- Shades a thermal camera's pod and window from sun and rain.
- Datum: the lens axis at the pod's mid-length; lengths forward, mm.
- Pod: 274 long, top rounded at R70 and cut flat 67 above the axis, sides straight below the axis. Two ridges run along it, 28° to each side of the top, and rise to R71. M4 threads in them, 100 ahead of and behind the middle.
- At the rear a cover of R74 closes the pod; it starts 137.8 behind the middle.
- The window's frame ends 147.8 ahead of the middle. The view must stay free for 30° all round.
- On the inner side a round hub, 66 across, leaves the pod at mid-length, 18 below the lens axis.
- The pod tilts past a wall 82 from the lens axis on that side. Screw heads stand 2.2 out from the wall.
- Outdoors, −20 to +50 °C. 60 a year.

A sunshade works best with air under it. The ridges give that: a hood bent to an inside radius of 71 mm rests on them and stands 1 mm off the pod's round.

It is one piece of 5052 sheet, 1.2 mm thick, laser-cut flat and rolled into an arch. The sides run straight down to 38 mm below the axis, which stiffens so thin a sheet and shades the flanks. At 72.2 mm from the axis they pass the wall with almost 10 mm to spare, and the screw heads on it with 7.6 mm.

The front edge is a curve. It reaches 30 mm past the window's frame at the crown, where sun and rain come from, 15 mm at axis height and 2 mm at the bottom, so the camera still looks down freely. The rear edge stops 3 mm short of the pod's cover, which stands higher than the hood.

On the inner side a notch 72 mm wide clears the hub by 3 mm at the sides and 2.7 mm on top, and is open below, so the hood drops on from above with the pod already mounted. Four 4.5 mm holes take the screws. Cut edges are broken by 0.3 mm.

The part in FreeCAD (millimetres):

```python
"""Thermal hood, about the lens axis at the pod's mid-length: x across, y up, z forward. The hub is on the -x side."""

import math
import FreeCAD as App
import Part
from FreeCAD import Vector

RUBBER = (1, 0.8)
CLEAR = {3: 3.4, 4: 4.5, 5: 5.5, 6: 6.6, 8: 9}
EDGE_BREAK = 0.3  # on cut edges that a hand meets: chamfered, tumbled or brushed
TILT_Z = 878
POD_HUB_D = 66
LENS_Z = 896
POD_L = 274
BEZEL_T = 10
HOOD_R, HOOD_T, HOOD_SKIRT, HOOD_SCREW_ANGLE, HOOD_SCREW_Z, VISOR = 71, 1.2, -38, 28, 100, (2, 15, 30)
BEZEL_AT = POD_L / 2 + RUBBER[1]


def polar(r, angle):
    return r * math.cos(math.radians(angle)), r * math.sin(math.radians(angle))


SIDES = (-1, 1)
HOOD_SCREWS = [(90 + s * HOOD_SCREW_ANGLE, z) for z in (-HOOD_SCREW_Z, HOOD_SCREW_Z) for s in SIDES]


def break_cuts(shape, cuts, t, edge):
    """Breaks these edges of a sheet, but for those that run through its thickness."""
    return shape.makeChamfer(edge, [e for e in cuts if abs(e.Length - t) > 0.02])


def rim_edges(shape, t):
    """All edges of the narrow faces that the laser cut."""
    return [e for face in shape.Faces if any(abs(e.Length - t) < 0.02 for e in face.Edges) for e in face.Edges]


def visor():
    """The hood from the side, as a solid across its full width."""
    front, crown = BEZEL_AT + BEZEL_T, HOOD_R + HOOD_T + 2
    x = -2 * (HOOD_R + HOOD_T)
    low, high = Vector(x, HOOD_SKIRT, front + VISOR[0]), Vector(x, crown, front + VISOR[2])
    edge = Part.Arc(low, Vector(x, 0, front + VISOR[1]), high).toShape()
    back = Part.makePolygon([high, Vector(x, crown, 3 - BEZEL_AT), Vector(x, HOOD_SKIRT, 3 - BEZEL_AT), low])
    return Part.Face(Part.Wire([edge] + back.Edges)).extrude(Vector(-2 * x, 0, 0))


HOOD_NOTCH = POD_HUB_D + 6


def hood(s):
    """A hood that clears the hub on side s."""
    r = HOOD_R + HOOD_T
    z = -POD_L
    outer, inner = [Part.Arc(Vector(x, 0, z), Vector(0, x, z), Vector(-x, 0, z)).toShape() for x in (r, HOOD_R)]
    left, right = [
        Part.makePolygon([Vector(a, 0, z), Vector(a, HOOD_SKIRT, z), Vector(b, HOOD_SKIRT, z), Vector(b, 0, z)])
        for a, b in ((-r, -HOOD_R), (HOOD_R, r))
    ]
    profile = Part.Wire([outer] + left.Edges + [inner] + right.Edges)
    sheet = Part.Face(profile).extrude(Vector(0, 0, 2 * POD_L))
    sheet = sheet.common(visor())

    notch = TILT_Z - LENS_Z + HOOD_NOTCH / 2
    corners = [(0, 0), (s * 2 * r, 2 * r * notch / HOOD_R), (s * 2 * r, -r), (0, -r), (0, 0)]
    opening = Part.Face(Part.makePolygon([Vector(x, y, -HOOD_NOTCH / 2) for x, y in corners]))
    sheet = sheet.cut(opening.extrude(Vector(0, 0, HOOD_NOTCH))).removeSplitter()

    sheet = break_cuts(sheet, rim_edges(sheet, HOOD_T), HOOD_T, EDGE_BREAK)
    holes = [
        Part.makeCylinder(CLEAR[4] / 2, HOOD_T + 2, Vector(*polar(HOOD_R - 1, angle), z), Vector(*polar(1, angle), 0))
        for angle, z in HOOD_SCREWS
    ]
    return sheet.cut(holes)


sunshade = hood(-1)

result = sunshade
Part.show(result)
```
